This piece joins the front end of a gantry bridge to its rail and holds the bearing of the drive pinion. Take the left guide block's centre as datum, x along the rail, y towards the machine's middle. The second block is at x = 385; each has four M6 threads, 8 mm deep, on 35 x 35 mm. Above, two steel shoes 12.7 mm thick are held by M10 x 30 screws at x = ±110 and 385 ±58, y = -10 and 110, with 8 mm dowels at the same x and y = 50. The upright pinion shaft stands at (-15, 85) in a 6205 bearing, 52 x 15 mm; the left shoe covers its rim. A rigid sleeve couples the shaft to a reducer on the bridge above, so the bearing must stand in line with the reducer's seat. The pinion's hub ends level with the block tops. The bridge presses down with 5.6 kN, and an end absorber with a 25 mm button, centred 5 mm above the block tops, strikes either end with 6.8 kN. 30 a year.

Shoes sit right over the guide blocks, so the weight passes straight through and the plate hardly bends. What matters is that bearing, dowels and screws keep their places, which calls for one milled piece. 6061-T6 is light on a moving bridge and cuts fast.

The bearing sets the thickness at 20 mm: a 15 mm seat from above, then a 5 mm lip with a 46 mm bore. The shoe closes the top. Twenty millimetres also suits the screws. M10 x 30 finds 17 mm of thread under the shoe, and M6 x 20 in a 7 mm counterbore reaches 7 mm into the block.

The outline is 610 x 175 mm, with at least 20 mm from any M10 centre to an edge. Its plain ends meet the absorbers at roughly 20 MPa.

The dowel holes wait until the bridge is bolted up square. They are then reamed through shoe and saddle together, while a mandrel through the reducer's seat and the bearing's keeps the two in line; the M10 screws alone leave 0.5 mm of play all round.

The model, in CadQuery:

```python
"""Front saddle.

Its origin is the middle of the underside, which lies on the block tops; the left guide block's centre is at x = -160, y = -57.5.
The places below count from the machine's middle.
"""

import cadquery as cq

SIDES = (-1, 1)


def row(count, pitch, middle=0):
    return [middle + (k - (count - 1) / 2) * pitch for k in range(count)]


def four(dx, dy, x=0, y=0):
    return [(x + i * dx, y + j * dy) for j in SIDES for i in SIDES]


ALU = 20  # milled aluminium plates
CLEAR = {3: 3.4, 4: 4.5, 5: 5.5, 6: 6.6, 8: 9, 10: 11, 12: 13.5, 20: 22}
SINK = {6: (11, 7), 8: (15, 9)}  # counterbore: diameter, depth
LEAD_IN = 0.5
DOWEL = 8
BLOCK_BOLTS = four(17.5, 17.5)
MODULE = 2
TEETH = 30
PINION_R = MODULE * TEETH / 2
X_RAIL_Y, X_RACK_Y = 1475, 1420
SADDLE_X = (-680, -70)
SADDLE_Y = (1330, 1505)
MAIN_X = -535
SIDE_X = -150
X_BLOCKS = (MAIN_X, SIDE_X)
SHOE_Y, SHOE_BOLT_Y = (1345, 1505), (1365, 1485)
MAIN_BOLT_X = 110
SIDE_BOLT_X = 58
X_DRIVE_X, X_DRIVE_Y = {-1: -550, 1: -316}, X_RACK_Y - PINION_R  # front, rear
PEDESTAL_BOLTS = four(72, 40)
PEDESTAL_DOWELS = [(x, 0) for x in row(2, 144)]  # the pedestal's holes are in the rear saddle only
SHAFT_WAY = 46
BEARING_6205 = (25, 52, 15, 33.6)  # bore, outside, width, inner ring


def key_ways(side):
    """The four screws of a guide block on the front (-1) or rear (1) rail; x counts from the block's centre."""
    return [(x, side * X_RAIL_Y + y) for x, y in BLOCK_BOLTS]


def saddle_holes(side):
    """Block screws, tapped M10, tapped M8, dowels and the bearing of the front (-1) or rear (1) saddle."""
    def under_shoes(ys):
        return [(g + i * dx, side * y) for g, dx in ((MAIN_X, MAIN_BOLT_X), (SIDE_X, SIDE_BOLT_X)) for i in SIDES for y in ys]

    def under_pedestal(points):
        return [(X_DRIVE_X[1] + x, X_DRIVE_Y + y) for x, y in points if side == 1]

    blocks = [(b + x, y) for b in X_BLOCKS for x, y in key_ways(side)]
    dowels = under_shoes([sum(SHOE_Y) / 2]) + under_pedestal(PEDESTAL_DOWELS)
    return blocks, under_shoes(SHOE_BOLT_Y), under_pedestal(PEDESTAL_BOLTS), dowels, [(X_DRIVE_X[side], side * X_DRIVE_Y)]


side = -1

x0, y0 = sum(SADDLE_X) / 2, side * sum(SADDLE_Y) / 2
blocks, shoes, pedestal, dowels, bearing = ([(x - x0, y - y0) for x, y in holes] for holes in saddle_holes(side))
piece = (
    cq.Workplane("XY")
    .box(SADDLE_X[1] - SADDLE_X[0], SADDLE_Y[1] - SADDLE_Y[0], ALU, centered=(True, True, False))
    .edges("|Z")
    .fillet(3)
    .faces(">Z")
    .workplane(origin=(0, 0, ALU))
    .pushPoints(blocks)
    .cboreHole(CLEAR[6], *SINK[6])
    .pushPoints(shoes)
    .hole(10)
)
if pedestal:
    piece = piece.pushPoints(pedestal).hole(8)
piece = (
    piece.pushPoints(dowels)
    .hole(DOWEL)
    .pushPoints(bearing)
    .hole(SHAFT_WAY)
    .pushPoints(bearing)
    .hole(BEARING_6205[1], BEARING_6205[2])  # H7 seat of a 6205
    .faces(">Z")
    .edges(cq.selectors.RadiusNthSelector(-1))
    .chamfer(LEAD_IN)
)

result = piece
```
